Two neighbouring cell groups in a battery module must be joined in series at the front, and this part is the joint.

- Current: 200 A continuous, 800 A for 10 s.
- Two bundles of three foil leads, each bundle 1.2 mm thick and 45 mm tall, stand 27.3 mm apart, centre to centre. Each folds about 10 mm toward the other and is laser-welded to the part's outer face.
- It lies on a plastic wall with two 3.8 mm pegs, 26 mm above and below the leads' mid-height. The upper peg gets a melted head 5.6 mm across.
- The outer face must be 4 mm from the wall, level with the neighbouring conductors.
- A circuit board's lower edge is 34 mm above the leads' mid-height. From there a 4 mm wide sensing tab, 8 mm to one side of the middle, reaches down to 27 mm above mid-height and is welded on.

With a bundle at each side, a plain rectangle does the job: each bundle comes round one edge and folds inward. Copper ETP carries the current and takes the laser welds, and a flat blank from 4 mm strip puts the face at the level asked for.

The width is 25.3 mm, which leaves 0.4 mm between each bundle and the bar's edge. The height is 64 mm: the pegs have to sit clear of the 45 mm leads, and the sensing tab needs copper above them, while the top stays 2 mm short of the board.

Two 4 mm holes fit the pegs. Even across both holes, (64 - 8) x 4 = 224 mm² remains, so 200 A is 0.9 A/mm². Corners have a 2 mm radius, and the blank is tumbled so that no burr cuts the foil.

The model, in CadQuery:

```python
"""Centre bar. The middle link takes a bundle round each edge."""

import cadquery as cq

PARALLEL = 3
CELL_T = 8.6
TAPE_T = 0.1
CELL_PITCH = CELL_T + TAPE_T
FOAM_GAP = 1.3
GROUP = PARALLEL * CELL_PITCH - TAPE_T + FOAM_GAP
BAR_T = 4
BAR_H = 64
BAR_R = 2
BAR_GAP = 1
CENTRE_W = GROUP - 2 * BAR_GAP
BAR_PEGS = (-26, 26)  # above and below the leads, midway between two bundles
PEG_HOLE = 4

result = (
    cq.Workplane("XY")
    .rect(CENTRE_W, BAR_H)
    .extrude(BAR_T)
    .edges("|Z")
    .fillet(BAR_R)
    .faces(">Z")
    .workplane(origin=(0, 0, BAR_T))
    .pushPoints([(0, z) for z in BAR_PEGS])
    .hole(PEG_HOLE)
)
```
